- Job: hold a wheel gearmotor in line with a bearing housing, take its torque and cover the coupling between them.
- Datum: the gearbox face and shaft axis. The axis is level; distances run toward the bearing.
- Gearbox: 96 square, centring boss 60 in diameter and 4 high, four M8 threads on a 65 square.
- Bearing housing: a round snout, 64 in diameter, from 138 to a flange face at 156. It may be drilled.
- Coupling: 55 in diameter. The motor's half reaches from 25 to 71, the shaft's half from 58 to 104, with an 18 thick spider between.
- A sheet cover lies in the plane at 10, held at two points 45 above the axis and 14 to each side.
- Removal: the motor moves 20 away from the bearing, then straight up. The shaft's half stays behind.
- Peak torque 52 N·m. The 7 kg motor is propped separately.
- Splashed at times; 400 a year.

Alignment decides the process: both centring bores are turned in 6061-T6, 60 mm for the gearbox and 64 mm for the snout. The barrel is 72 mm outside, which leaves 6 mm of wall, and 4 mm over the snout. A 108 mm flange, 10 thick, takes the four M8 screws and two threads for the cover.

Three radial M6 screws hold the snout, at the top and 30 degrees to each side, where a mechanic can reach them. At 32 mm radius, 52 N·m puts about 540 N on each.

A closed barrel could not lift off the shaft's coupling half. I cut away the underside from 68 mm to the open end, starting 9 mm below the axis. The gap there is 57 mm wide, so the 55 mm coupling passes. After the 20 mm slide the snout is clear by 2 mm and the spider lies 7.5 mm beyond the cut's edge.

The cut alone would leave the coupling bare from below: between 68 and 104 mm it stands 18.5 mm out of the cut, and turns 2.6 mm from the cut's edges, where it can draw in a finger. So I ask the sheet-metal designer for a guard, as a piece of its own: a half-round of 2 mm aluminium sheet under the barrel, 72 mm inside, from 28 to 138 mm, with a 5 mm drain hole at its lowest point. It laps the barrel by 9 mm on each side of the cut, clears the coupling by 8.5 mm and leaves a slot of 4 mm at the snout, too narrow for a finger.

Two worm-drive band clamps, 12 mm wide, hold barrel and guard together between 28 and 68 mm, where the barrel is closed and they can't squeeze it. Their screws stand upright beside the barrel: they are driven from above, and leave the way to the cover's screws free. Guard and clamps come off before the motor is moved, and go back on before it runs.

The part in build123d (millimetres):

```python
"""Coupling housing. Holds the gearbox in line with the bearing housing, takes its torque there and covers the coupling from above.
It is bolted to the gearbox on the bench, slid onto the bearing housing's snout and screwed from above.
Its underside is open: drawn 20 away from the bearing, it lifts off the shaft's half of the coupling.
A half-round sheet guard, a piece of its own, is clamped under the barrel to close it, and comes off first.
Here z runs along the shaft from the gearbox face toward the bearing, and y is up, whatever the names UP and AFT say."""

from build123d import *

UP = (0, 0, 1)
AFT = (0, 1, 0)
HANDS = (1, -1)  # to either side of the middle
WELL = 352
HOUSING_T = 6
SNOUT = 64
SNOUT_LENGTH = 18
SNOUT_SCREWS = (-30, 0, 30)
HOUSING_GASKET = 2
INNER_FACE = WELL - HOUSING_GASKET - HOUSING_T
GEARBOX_X = 188
GEARBOX_BOLTS = 65
GEARBOX_PILOT = 60
BELL_FLANGE, BELL_BARREL, BELL_INBOARD, BELL_MOUTH = 108, 72, 10, (68, 9)  # the coupling housing; from where, and how far under the axis, it is cut open
BELL_LENGTH = INNER_FACE - GEARBOX_X
COVER_SCREWS = (14, 45)


def at(x, y, z, way=UP, across=None):
    """A place whose z points along way."""
    return Location(Plane((x, y, z), x_dir=across, z_dir=way))


def grid(width, length):
    return [Pos(i * width / 2, j * length / 2) for i in HANDS for j in HANDS]


def lifted(places, z, flip=False):
    """The same places moved along their own z, and turned over if they face the other way."""
    return [place * Pos(Z=z) * Rot(X=180 * flip) for place in places]


GEARBOX_HOLES = grid(GEARBOX_BOLTS, GEARBOX_BOLTS)
COVER_HOLES = [Pos(hand * COVER_SCREWS[0], COVER_SCREWS[1], BELL_INBOARD) for hand in HANDS]
TOP = (Align.CENTER, Align.CENTER, Align.MAX)
CLEARANCE = {3: 3.4, 4: 4.5, 5: 5.5, 6: 6.6, 8: 9}


def outline(corners, inset=0):
    """A polygon of (u, v) or (u, v, corner radius), drawn inset inside those corners."""
    with BuildSketch(mode=Mode.PRIVATE) as sketch:
        points = [corner[:2] for corner in corners]
        turning = sum(a[0] * b[1] - a[1] * b[0] for a, b in zip(points, points[1:] + points[:1]))
        Polygon(*(points if turning > 0 else points[::-1]), align=None)
        for u, v, *radius in corners:
            if any(radius):
                fillet(sketch.vertices().sort_by_distance((u, v, 0))[0], radius[0])
        if inset:
            offset(amount=-inset)
    return sketch.sketch


def holes(places, diameter, depth=None):
    """Holes in the part being built: to a depth below each place, or through a sheet that lies at it."""
    with Locations(*places):
        Cylinder(diameter / 2, depth or 14, align=TOP if depth else Align.CENTER, mode=Mode.SUBTRACT)


def turned(profile):
    """A solid of revolution about z from its half section (diameter, z)."""
    with BuildPart(mode=Mode.PRIVATE) as part:
        with BuildSketch(Plane.XZ):
            add(outline([(d / 2, *rest) for d, *rest in profile]))
        revolve(axis=Axis.Z)
    return part.part


def radial_screws(diameter, z):
    """The screws that join the coupling housing to the inner bearing housing, about the y axis."""
    return [Rot(Z=angle) * at(0, diameter / 2, z, AFT) for angle in SNOUT_SCREWS]


BELL_OUTSIDE = [(BELL_BARREL - 1, BELL_LENGTH), (BELL_BARREL, BELL_LENGTH - 0.5), (BELL_BARREL, BELL_INBOARD), (BELL_FLANGE, BELL_INBOARD), (BELL_FLANGE, 0)]
BELL_INSIDE = [(SNOUT + 1, BELL_LENGTH), (SNOUT, BELL_LENGTH - 0.5), (SNOUT, BELL_LENGTH - SNOUT_LENGTH - 1), (GEARBOX_PILOT, BELL_LENGTH - SNOUT_LENGTH - 1), (GEARBOX_PILOT, 0)]
BELL_SCREWS = radial_screws(BELL_BARREL, BELL_LENGTH - SNOUT_LENGTH / 2)

with BuildPart() as bell:
    add(turned([*BELL_OUTSIDE, *BELL_INSIDE[::-1]]))
    holes(lifted(GEARBOX_HOLES, BELL_INBOARD), CLEARANCE[8], BELL_INBOARD)
    holes(BELL_SCREWS, CLEARANCE[6], BELL_BARREL / 4)
    holes(COVER_HOLES, 5, BELL_INBOARD)
    with Locations((0, -BELL_MOUTH[1], BELL_MOUTH[0])):
        Box(BELL_FLANGE, BELL_BARREL, BELL_LENGTH, align=(Align.CENTER, Align.MAX, Align.MIN), mode=Mode.SUBTRACT)

result = bell.part
```
